Front end shield for a small three-phase motor that hangs from its gearbox by this part alone. The mounting face is the datum; plus is into the motor.

- Gearbox: 70 mm recess, 3 mm deep; face 105 mm across; four M6 bolts on 85, reaching 9.5 mm in.
- Rotor shaft: bearing 15 x 35 x 11, from 8 to 19 mm, pushed forward by a 60 N spring. Seal 15 x 26 x 7, from 0 to 7 mm.
- Frame: joint at 31 mm, 108 mm bore, 118 mm outside; four M5 bolts on 128.
- End winding: starts at 33.5 mm and reaches 49 mm radius.
- The rotor runs with a 0.3 mm air gap.
- Torque to pass on: 2.5 Nm, with the motor's weight.
- Site: dust and water jets.
- Output: 4,000 a year.

The rotor's 0.3 mm air gap leaves little for errors between bearing and frame. The 35 mm bearing seat and the 108 mm frame spigot therefore both open to the rear, where one holding can turn them.

The shield is a bell, **die-cast in A380** and machined at its fits, which suits 4,000 a year. Its floor is 5 mm thick. That is too thin for the mounting threads, so a boss stands behind each one and gives an M6 thread 12 mm deep. The hole stays blind, and water can't follow the bolt inside. A rib ties each boss to the bearing's tube, since the whole motor hangs from these four points.

On the outside a spigot of 69.96 mm stands 2.5 mm high, short of the recess's 3 mm floor, so that the flat faces meet first. The seal's bore opens there too, and the seal can be changed with the motor off.

Four lugs with 5.5 mm holes take the frame's bolts. The bell's wall passes the winding with about 3 mm to spare.

The model, in CadQuery:

```python
"""Flange shield."""

from math import radians, tan
import cadquery as cq

STOCK, EDGE = 0.5, 0.4  # machining stock on die castings; chamfer of turned edges
PLAY = 0.04
SEAL_LEAD = 1
PITCH = {6: 1}
BALL = {6202: (15, 35, 11)}  # ISO 15

FACE_D = 105
FACE_CIRCLE = 85
FACE_SPIGOT = 70
FRAME_START = 31
BARREL_R = 59
LUG_CIRCLE = 128
LUG = 8
ROTOR_BEARINGS = (8, 158)
FRAME_STEP = 108


def revolved(points):
    """The solid of a section (r, z), turned about the Z axis."""
    return cq.Workplane("XZ").polyline(points).close().revolve(360, (0, 0, 0), (0, 1, 0))


def spigot(inner, d, end, face, rim):
    """The profile over a spigot's end, along it and out across the face that it stands on."""
    r = (d - PLAY) / 2
    return [(inner, end), (r - EDGE, end), (r, end + (EDGE if face > end else -EDGE)), (r, face), (rim, face)]


def beyond(profile):
    """The stock outside a spigot's profile."""
    (r0, z0), (r1, z1) = profile[0], profile[-1]
    z = z0 + (2 if z0 > z1 else -2)
    return revolved([(r0, z), *profile, (r1, z)])


def drilled(circle, start, z, d, depth):
    """The room of four holes on a circle, upwards from z."""
    return cq.Workplane("XY", origin=(0, 0, z)).polarArray(circle / 2, start, 360, 4).circle(d / 2).extrude(depth)


def rib(at, long, wide, high, taper=1.5):
    return cq.Workplane("XY", origin=at).rect(long, wide).extrude(high, taper=taper)


FACE_TURNED = spigot(28, FACE_SPIGOT, -2.5, 0, FACE_D / 2 + 1)
FRONT_TURNED = spigot(50, FRAME_STEP, FRAME_START + 3, FRAME_START, 70)


def flange_shield_casting():
    joint = FRAME_START + STOCK
    seat = ROTOR_BEARINGS[0] + STOCK
    shield = revolved([
        (12.4, 0), (29.5, 0), (30, -3), (35.4, -3), (35.6, -STOCK), (FACE_D / 2, -STOCK),
        (53, 6), (57.5, 21), (58.7, 22), (BARREL_R, joint), (54.6, joint), (54.4, joint + 3),
        (52, joint + 3), (51.6, 20), (48.5, 5), (22.5, 5), (22, 20), (17.2, 20), (16.9, seat), (12.7, seat),
    ])
    shield = shield.edges(cq.selectors.BoxSelector((-1, -1, 4.9), (1, 1, 5.1))).fillet(2)

    outline = (
        cq.Sketch()
        .polygon([(55, -6), (68.8, -5), (68.8, 5), (55, 6), (55, -6)])
        .vertices(">X")
        .fillet(3.5)
    )
    lug = (
        cq.Workplane("XY")
        .placeSketch(outline)
        .extrude(LUG + STOCK, taper=1.5)
        .rotate((0, 0, 0), (1, 0, 0), 180)
        .translate((0, 0, joint))
    )
    boss = rib((44.5, 0, 4), 15, 12, 13.5, 2).edges("not #Z").fillet(5)
    web = rib((30, 0, 4), 20, 3.5, 9, 3)
    for k in range(4):
        shield = shield.union(lug.rotate((0, 0, 0), (0, 0, 1), 90 * k))
        # bosses and ribs behind the flange's holes
        for block in (boss, web):
            shield = shield.union(block.rotate((0, 0, 0), (0, 0, 1), 45 + 90 * k))
    return shield


# bearing seat, shaft passage and the 20 degree lead-in of the seal
seat_r, seal_r = BALL[6202][1] / 2, 26 / 2
mouth_r = seal_r + SEAL_LEAD * tan(radians(20))
front_bored = revolved([
    (0, 20), (seat_r + EDGE, 20), (seat_r, 20 - EDGE), (seat_r, ROTOR_BEARINGS[0]),
    (seal_r + EDGE, ROTOR_BEARINGS[0]), (seal_r, ROTOR_BEARINGS[0] - EDGE),
    (seal_r, SEAL_LEAD), (mouth_r, 0), (mouth_r, -1), (0, -1),
])

result = (
    flange_shield_casting()
    .cut(beyond(FACE_TURNED))
    .cut(beyond(FRONT_TURNED))
    .cut(front_bored)
    # threads at their major diameter, the core drill beyond
    .cut(drilled(FACE_CIRCLE, 45, -STOCK, 6, 12 + STOCK))
    .cut(drilled(FACE_CIRCLE, 45, -STOCK, 6 - PITCH[6], 14 + STOCK))
    .cut(drilled(LUG_CIRCLE, 0, FRAME_START - LUG - 1, 5.5, LUG + 1 + STOCK))
)
```
